- Purpose: holds the two drive-end side plates of a small tracked vehicle square to each other while the tracks pull on them.
- Datum: the line through both sprockets, at the machine's middle.
- Side plates: flat inner faces 263 mm apart.
- Hull floor: its upturned front edge ends 49.4 mm below the datum, 83 to 86 mm behind it, and is to be joined to this part.
- Room: gearboxes end 72 mm behind the datum, motor leads hang from 155 mm behind it, and the motors' flanges come down to 13 mm above it.
- Load: each track pulls with up to 2.5 kN outboard of its plate, which puts 270 N m into each end, in the horizontal plane.
- Wet, muddy surroundings.
- 150 a year.

Both ends are bent in the horizontal plane, so I want a closed section that is as stiff sideways as it is upright. Square tube of 50.8 x 50.8 x 3 mm in S235 fits between gearboxes and leads. Its section modulus is about 8,300 mm³, so 270 N m gives 32 MPa. The size is chosen for stiffness, because any bending here lets the sprockets toe out.

The tube is sawn square to 263 mm and butts on both plates, with a weld all round each end. It needs no holes or machining. Its centre lies 103 mm behind the sprocket line and 24 mm below it. The underside then rests on the floor's upturned edge, which is welded to it, and 11.6 mm stays free under the motors' flanges. It is powder coated with the finished hull.

CAD program (CadQuery, mm):

```python
"""Drive tie.

x runs along the tube, which lies across the machine, and z is up. The origin is the tube's own middle, 103 mm behind the sprocket line and 24 mm below it.
"""

import cadquery as cq

CROSS_TUBE = (50.8, 50.8, 3, 4)
REDUCER_Y = 80
REDUCER_W = 103
HULL_IN = REDUCER_Y + REDUCER_W / 2
length = 2 * HULL_IN

w, h, wall, r = CROSS_TUBE
bore = (
    cq.Workplane("YZ")
    .rect(w - 2 * wall, h - 2 * wall)
    .extrude(length / 2, both=True)
    .edges("|X")
    .fillet(r - wall)
)
result = (
    cq.Workplane("YZ")
    .rect(w, h)
    .extrude(length / 2, both=True)
    .edges("|X")
    .fillet(r)
    .cut(bore)
)
```
